- Job: hold a worm shaft endways in its sleeve, and carry the crank's graduated dial.
- Datum: the sleeve's outer end face, 21 mm across, with a 10 mm bore chamfered to 10.8 mm.
- The shaft is 7.96 mm across from 0.5 mm inside the datum outward. It has two opposite flats, 3.2 mm from its axis, from 12 to 28 mm outside the datum.
- A handwheel follows on the shaft and needs the last 7 mm of the flats.
- Dial: 15 mm bore, 21 mm outside, 10.5 mm long. It needs a seat to turn on, a stop on its outer side and a small gap to the sleeve.
- Thrust towards the sleeve: 139 N, while turning slowly by hand.
- End play is set at assembly to 0.02 mm.
- Oil and chips; 1,000 a year.

End play of 0.02 mm can't come from a fixed shoulder without tight lengths on shaft and sleeve. I make a loose collar instead: it is pushed home against a feeler and then fixed by an M4 set screw on the shaft's flat. At 1 N m the screw presses with 1 / (0.2 x 0.004) = 1,250 N. Friction on both sides of the shaft then holds about 2 x 0.12 x 1,250 = 300 N against the 139 N thrust.

It is turned from free-cutting steel and blackened. The inner barrel is 14.96 mm across, so the dial turns on it, and its end is the thrust face. The barrel is 10.65 mm long, 0.15 mm more than the dial, which keeps the dial off the sleeve. A 20.5 mm rim stops the dial outward.

Behind the rim the collar is 18 mm across, enough to sink a 5 mm long set screw. At 19 mm overall, the collar leaves the handwheel its share of the flats.

The part in CadQuery (millimetres):

```python
"""Collar."""

import cadquery as cq

PLAY = 0.04
EDGE = 0.5
SHAFT_D = 8
DIAL_L = 10.5
DIAL_BORE = 15
DIAL_GAP = 0.15
COLLAR_D, COLLAR_L, COLLAR_RIM_D, COLLAR_RIM_T = 18, 19, 20.5, 1.5
GRUB_D = 4
COLLAR_GRUB = 15.3

collar = (
    cq.Workplane("XY")
    .circle((DIAL_BORE - PLAY) / 2)
    .extrude(DIAL_GAP + DIAL_L)
    .faces("<Z").edges().chamfer(0.2)
    .faces(">Z").workplane()
    .circle(COLLAR_RIM_D / 2)
    .extrude(COLLAR_RIM_T)
    .faces(">Z").edges().chamfer(EDGE)
    .faces(">Z").workplane()
    .circle(COLLAR_D / 2)
    .extrude(COLLAR_L - DIAL_GAP - DIAL_L - COLLAR_RIM_T)
    .faces(">Z").edges().chamfer(0.8)
)

# the bore goes through and is chamfered at both mouths
collar = (
    collar.faces(">Z").workplane()
    .hole(SHAFT_D)
    .faces("<Z or >Z").edges(cq.selectors.RadiusNthSelector(0)).chamfer(0.4)
)

# the grub screw's hole, from the -y side into the bore
grub = cq.Workplane("XZ", origin=(0, 0, COLLAR_GRUB)).circle(GRUB_D / 2).extrude(COLLAR_D)

result = collar.cut(grub)
```
